Three service fittings on a field robot (a battery isolator, a charging socket and a coolant filler) each need a firm stand just behind a hatch. We need 120 stands a year.

Measured from the fitting's middle:
- The fitting has a flange 64 wide and 82 high, a round body of 50 that reaches 45 behind it, and two M5 screws 34 above and below the middle.
- The steel deck's top is 325 below.
- A steel cable duct runs past from 44 to 84 above; its side is flush with the back of the stand.
- The next fitting's middle is 70 to one side.
- A hand pushes or pulls with up to 150 N.
- The back is out of reach once the robot is built. Damp air, some coolant drips.

A post that stood on the deck alone would see 150 N × 325 mm = 49 N m. In a strip 66 wide and 3 thick that is about 490 N/mm², and S235 would bend. So the bracket runs on up to the duct and is welded at both ends. The push then lands close to the upper weld, and the stress falls to roughly 50 N/mm².

That leaves a flat piece: 3 mm S235, laser cut, 66 × 399, with no folds. The width covers the 64 flange and still leaves 4 to the next bracket. The top ends 74 above the middle, which gives 30 of overlap on the duct for the weld. A hole of 51 clears the body. The two screw holes are countersunk for flush M5 rivet nuts, since nobody can hold a nut behind.

The model, in CadQuery:

```python
"""Service bracket."""

import cadquery as cq

BOX_H = 372
WEB_T = 3
FRAME_TOP = 1000
DECK_T = 3
WAIST = FRAME_TOP + DECK_T
RIVET_NUTS = {5: (7, 5.6, 6.8, 5.5), 6: (9, 7.2, 8.2, 6.5)}  # hole, bore of the neck, length behind the wall as set, length of the thread
SERVICE_Z = 1328
SERVICE_W = 66
SERVICE_HOLE = 51
SERVICE_SCREWS = [(0, -34), (0, 34)]
DUCT_H = 40


def rivet_holes(work, points, d=5):
    """Countersunk, so that the rivet nuts lie flush."""
    hole = RIVET_NUTS[d][0]
    return work.pushPoints(points).cskHole(hole, hole + 1, 90)


def make_service_bracket():
    """Stands between the deck and the cable duct; z = 0 is its face, and the origin the fitting's middle."""
    foot, top = WAIST - SERVICE_Z, FRAME_TOP + BOX_H + DUCT_H - 10 - SERVICE_Z
    bracket = (
        cq.Workplane("XY")
        .moveTo(0, (foot + top) / 2)
        .rect(SERVICE_W, top - foot)
        .extrude(-WEB_T)
        .edges("|Z")
        .fillet(2)
        .faces(">Z")
        .workplane(origin=(0, 0, 0))
        .hole(SERVICE_HOLE)
    )
    return rivet_holes(bracket.faces(">Z").workplane(origin=(0, 0, 0)), SERVICE_SCREWS)


result = make_service_bracket()
```
